Most of the kiosk's electrics go in one box that is served from its open front. It hangs on two cross rails.

From the middle of its back: M5 threads in the rails at ±270 mm across and ±200 mm up. Cables pass 50 mm grommets, their centres 43.5 mm in front of the rails: two in the bottom at -255 and +220 mm, one in the top at -42 mm. You have 677 mm of width, 235 mm up and down and 140 mm of depth.

Contents, in mm: supplies 215 x 115 x 30 and 159 x 97 x 30, inverter 72 x 142 x 112, computer 146 x 100 x 28, router 100 x 70 x 24, light controller 85 x 45 x 23. Each has two M4 ears, spaced its width plus 12. Add a 280 mm DIN rail with units up to 85 tall, on M3 screws 264 apart, and a 200 x 130 board on six M3 standoffs, in three columns 95 apart and two rows 120 apart. About 4 kg in all. It needs an earth point and a removable lid. 120 a year.

The inverter sets the depth. It stands 112 mm off the back, so a 125 mm box leaves 11.5 mm in front of it. At 600 x 440 mm everything lies side by side on the back, and each unit comes out forwards without moving another.

The box is folded from one 1.5 mm blank of galvanised steel. Indoors the zinc is finish enough, and bare metal gives the earth screw good contact.

Nobody can reach behind the back once it hangs, so the units' M4 and the rail's M3 threads are clinch nuts. The board's standoffs are pressed in too. The earth screw also has an M4 clinch nut, in a 5.4 mm hole. A plain 4.5 mm hole would need a loose nut behind the back, which nobody can hold once the box hangs, so a slack earth couldn't be tightened. Only the four M5 screws to the rails use plain clearance holes.

The side walls turn out into 22 mm flanges with four M4 clinch nuts for the lid. That makes the box 644 mm wide, still inside the 677 mm, and keeps the lid's screws out of the wiring.

The model, in FreeCAD:

```python
"""Electrical box, drawn lying on its back: the origin is the middle of the back's rear face, y is up as it hangs, and z points out of the open front."""

from math import sqrt
import FreeCAD as App
import Part
from FreeCAD import Vector

UP = Vector(0, 0, 1)
DOWN = Vector(0, 0, -1)
FRONT = Vector(0, -1, 0)
BACK = Vector(0, 1, 0)
RIGHT = Vector(1, 0, 0)
CLEAR = {3: 3.4, 4: 4.5, 5: 5.5, 6: 6.6, 8: 9}  # clearance holes, ISO 273
CLINCH = {3: 4.2, 4: 5.4, 5: 6.4, 6: 8.7}  # holes for self-clinching nuts
BACK_Y = 400
PANEL_T = 1.5
TUBE = 30
FRAME_BACK = BACK_Y - PANEL_T
REAR_Y = FRAME_BACK - TUBE / 2
CROSS_HOLE_X = 270
BOX_SIZE = (600, 440, 125)
BOX_T = 1.5
BOX_RAIL_DZ = 200
BOX_FLANGE = 22
WAY_X, WAY_Y, WAY_D, TOP_WAY_X = (-255, 220), 325, 50, -42  # down: one way for the 24 V and signal leads, one for mains; up: one to the door
GEAR = {"24 V supply": ((-160, 125), (215, 115, 30)),  # place and size
        "12 V supply": ((-150, 0), (159, 97, 30)),
        "Inverter": ((225, 100), (72, 142, 112)),
        "Computer": ((30, -20), (146, 100, 28)),
        "Router": ((-130, -125), (100, 70, 24)),
        "LED controller": ((0, -165), (85, 45, 23))}
GEAR_EAR = 12
DIN_AT, DIN_L = (120, -105), 280  # EN 60715 rail, 35 x 7.5
BOARD_AT = (68, 125)
BOARD_HOLES = [(x, y) for x in (-95, 0, 95) for y in (-60, 60)]


def grid(dx, dy):
    return [(i * dx / 2, j * dy / 2) for i in (-1, 1) for j in (-1, 1)]


def bore(way, points, d, depth):
    """Cutters for holes of that depth into the face that looks that way."""
    return [Part.makeCylinder(d / 2, depth, Vector(*p), way * -1) for p in points]


def outline(corners):
    """A face through square corners (point, radius)."""
    runs = []
    for k, (p, radius) in enumerate(corners):
        if radius == 0:
            runs.append([p])
            continue
        u = (corners[k - 1][0] - p).normalize()
        v = (corners[(k + 1) % len(corners)][0] - p).normalize()
        runs.append([p + u * radius, p + (u + v) * (radius * (1 - 1 / sqrt(2))), p + v * radius])
    edges = []
    for k, run in enumerate(runs):
        edges.append(Part.LineSegment(runs[k - 1][-1], run[0]).toShape())
        if len(run) > 1:
            edges.append(Part.Arc(*run).toShape())
    return Part.Face(Part.Wire(edges))


def folded(t, normal, corners):
    """Section of sheet with square bends: one face runs through the corners, the metal lies to its left as the normal points at you; the inside radius is t."""
    ways = [(b - a).normalize() for a, b in zip(corners, corners[1:])]
    near, far = [], []
    for corner, u, v in zip(corners, ways[:1] + ways, ways + ways[-1:]):
        turn, shift = u.cross(v).dot(normal), normal.cross(u + v) * (t / (1 + u.dot(v)))
        radii = (0, 0) if abs(turn) < 1e-9 else (2 * t, t) if turn > 0 else (t, 2 * t)
        near.append((corner, radii[0]))
        far.append((corner + shift, radii[1]))
    return outline(near + far[::-1])


def along_x(section, xs):
    """Extrudes a (y, z) section between two values of x."""
    face = folded(BOX_T, RIGHT, [Vector(xs[0], y, z) for y, z in section])
    return face.extrude(RIGHT * (xs[1] - xs[0]))


def along_y(section, ys):
    """Extrudes an (x, z) section between two values of y."""
    face = folded(BOX_T, FRONT, [Vector(x, ys[0], z) for x, z in section])
    return face.extrude(BACK * (ys[1] - ys[0]))


GEAR_SCREWS = [(x + s * (w + GEAR_EAR) / 2, y) for (x, y), (w, _, _) in GEAR.values() for s in (-1, 1)]
DIN_SCREWS = [(DIN_AT[0] + s * (DIN_L / 2 - 8), DIN_AT[1]) for s in (-1, 1)]
BOARD_SCREWS = [(BOARD_AT[0] + x, BOARD_AT[1] + y) for x, y in BOARD_HOLES]
BOX_Y, LID_SCREWS = REAR_Y - TUBE / 2, [(s * (BOX_SIZE[0] + BOX_FLANGE) / 2, y) for s in (-1, 1) for y in (-20, 170)]
EARTH_AT = (270, -60)

w, h, d = BOX_SIZE
edge, lip = w / 2 + BOX_FLANGE, d - BOX_T
sides = along_y([(-edge, lip), (-w / 2, lip), (-w / 2, 0), (w / 2, 0), (w / 2, lip), (edge, lip)], (2 * BOX_T - h / 2, h / 2 - 2 * BOX_T))
ends = along_x([(-h / 2, d), (-h / 2, 0), (h / 2, 0), (h / 2, d)], (2 * BOX_T - w / 2, w / 2 - 2 * BOX_T))
part = sides.fuse(ends).removeSplitter()

holes = bore(DOWN, [(x, y, 0) for x, y in grid(2 * CROSS_HOLE_X, 2 * BOX_RAIL_DZ)], CLEAR[5], BOX_T)
holes += bore(DOWN, [(*EARTH_AT, 0)], CLINCH[4], BOX_T)  # a clinch nut, so that the earth can be tightened from the front
holes += bore(DOWN, [(x, y, 0) for x, y in GEAR_SCREWS], CLINCH[4], BOX_T)
holes += bore(DOWN, [(x, y, 0) for x, y in DIN_SCREWS], CLINCH[3], BOX_T)
holes += bore(DOWN, [(x, y, 0) for x, y in BOARD_SCREWS], 4.2, BOX_T)
holes += bore(FRONT, [(x, -h / 2, BOX_Y - WAY_Y) for x in WAY_X], WAY_D, BOX_T)
holes += bore(BACK, [(TOP_WAY_X, h / 2, BOX_Y - WAY_Y)], WAY_D, BOX_T)
holes += bore(UP, [(x, y, d) for x, y in LID_SCREWS], CLINCH[4], BOX_T)

result = part.cut(holes)
Part.show(result)
```
